The last double gear before a servo's output turns at up to 246 rpm on a 1.5 mm steel pin and must pass on 182 mN m when the arm is blocked. From the thrust face beneath it, a PBT output wheel (33 teeth, module 0.5, shift -0.3) lies at 0.1 to 4.5 mm on an axis 11.25 mm to one side, with a 7.5 mm shaft shoulder above it, and a PBT pinion (10 teeth, module 0.4, shift +0.35) lies at 4.5 to 8.1 mm, 9.0 mm to the other side. A fixed 4 mm boss round the pin comes down from above to 6.4 mm, and a bush face over the output shaft limits height to 8.6; the train is greased, and 200,000 gears a year are wanted.

The centres give a 35-tooth wheel and a 12-tooth pinion. The driving pinion sits high and the output wheel low, so the pinion hangs under its wheel, which then passes 0.6 mm above the output wheel.

The pinion's teeth carry 182 / 3.0 = 61 N on a 4.4 mm face. That calls for a glass-filled grade, and PA6-GF30 makes an unlike pair with the PBT on both sides. A shift of +0.3 strengthens the roots and leaves 1.76 mm of material round the bore.

The fixed boss needs room, so the wheel's top is dished 1.9 mm deep inside a 1.1 mm rim. The hub ends 0.1 mm above the dish's floor as a small thrust face, and the gate goes on the floor beside it. The bore is 6.2 mm long and 1.53 across. The pinion's lower end is chamfered, because this gear drops into mesh from above.

The part in CadQuery (millimetres):

```python
"""Third gear, pinion down. z = 0 is the pinion's lower end, 0.1 mm above the thrust face beneath it."""

import math
import cadquery as cq

DRAFT = 0.6
INSIDE_R = 0.4
PIN_PLAY = 0.03  # on the diameter, a gear on its pin
FACE_GAP = 0.6  # between wheels that overlap; end play and tilt take 0.4 of it at most
GAP = 0.2
SMALL_LEAD_IN = 0.15
ROOT_RISE = 0.25
# backlash in modules: thinning comes off the pinion's teeth, the rest off the wheel's
STAGE_3 = dict(module=0.4, pinion=10, wheel=35, shift=0.35, face=3.0, backlash=0.08, thinning=0)
STAGE_4 = dict(module=0.5, pinion=12, wheel=33, shift=0.3, face=4.4, backlash=0.08, thinning=0.08)
PRESSURE_ANGLE = 20
TOOTH_CHAMFER = 0.25  # on the end of each pinion that slides into mesh
PIN_D = 1.5
PIN_RUN_D = PIN_D + PIN_PLAY
PIN_BOSS_R = 1.7
GEAR_3_H, GEAR_3_HUB_H, GEAR_3_DISH = STAGE_4["face"] + FACE_GAP + STAGE_3["face"], 6.2, 1.9
GEAR_RIM = 1.1  # under the teeth's roots


def polar(radius, angle):
    return radius * math.cos(angle), radius * math.sin(angle)


def revolved(*points):
    """A solid turned about z from a profile of (radius, z) points."""
    return cq.Workplane("XZ").polyline(points).close().revolve(360, (0, 0, 0), (0, 1, 0))


def root_radius(module, count, shift):
    return module * (count / 2 - 1.25 + shift)


def tip_radius(module, count, shift):
    return module * (count / 2 + 1 + shift)


def spur_outline(z, module, count, shift, thinning, phase):
    """Involute teeth with round roots, drawn at height z. phase 0 puts a tooth on +x, 0.5 a gap."""
    pressure = math.radians(PRESSURE_ANGLE)
    base = module * count / 2 * math.cos(pressure)
    tip = tip_radius(module, count, shift)
    root = root_radius(module, count, shift)
    foot = max(base, root + ROOT_RISE * module)

    def half_angle(radius):
        roll = math.acos(base / radius)
        at_pitch = (math.pi / 2 + 2 * shift * math.tan(pressure) - thinning) / count
        return at_pitch + math.tan(pressure) - pressure - math.tan(roll) + roll

    pitch = 2 * math.pi / count
    flank = (foot, (foot + tip) / 2, tip)
    outline = cq.Workplane("XY", origin=(0, 0, z)).moveTo(*polar(foot, phase * pitch - half_angle(foot)))
    for k in range(count):
        middle = (k + phase) * pitch
        rising = [polar(r, middle - half_angle(r)) for r in flank]
        falling = [polar(r, middle + half_angle(r)) for r in flank]
        outline = (
            outline.threePointArc(rising[1], rising[2])
            .lineTo(*falling[2])
            .threePointArc(falling[1], falling[0])
            .threePointArc(polar(root, middle + pitch / 2), polar(foot, middle + pitch - half_angle(foot)))
        )
    return outline.close()


wheel_z = GEAR_3_H - STAGE_3["face"]
wheel = spur_outline(
    wheel_z,
    STAGE_3["module"],
    STAGE_3["wheel"],
    -STAGE_3["shift"],
    STAGE_3["backlash"] - STAGE_3["thinning"],
    0.5,
).extrude(STAGE_3["face"])

# The dish takes the cover's boss, and holds the gate
dish_r = root_radius(STAGE_3["module"], STAGE_3["wheel"], -STAGE_3["shift"]) - GEAR_RIM
dish_z = GEAR_3_H - GEAR_3_DISH
dish_floor_r = dish_r - GEAR_3_DISH * math.tan(math.radians(DRAFT))
dish = (
    revolved((0, dish_z), (dish_floor_r, dish_z), (dish_r, GEAR_3_H), (0, GEAR_3_H))
    .faces("<Z")
    .edges()
    .fillet(INSIDE_R)
)

# The pinion hangs under the wheel
tip = tip_radius(STAGE_4["module"], STAGE_4["pinion"], STAGE_4["shift"])
pinion = (
    spur_outline(0, STAGE_4["module"], STAGE_4["pinion"], STAGE_4["shift"], STAGE_4["thinning"], 0)
    .extrude(wheel_z)
    .cut(revolved((tip - TOOTH_CHAMFER, 0), (tip + GAP, 0), (tip + GAP, TOOTH_CHAMFER + GAP)))
)

hub = cq.Workplane("XY").circle(PIN_BOSS_R).extrude(GEAR_3_HUB_H)

# A through bore, chamfered at both mouths
bore_r = PIN_RUN_D / 2
bore = revolved(
    (0, 0),
    (bore_r + SMALL_LEAD_IN, 0),
    (bore_r, SMALL_LEAD_IN),
    (bore_r, GEAR_3_HUB_H - SMALL_LEAD_IN),
    (bore_r + SMALL_LEAD_IN, GEAR_3_HUB_H),
    (0, GEAR_3_HUB_H),
)

result = wheel.cut(dish).union(pinion).union(hub).cut(bore)
```
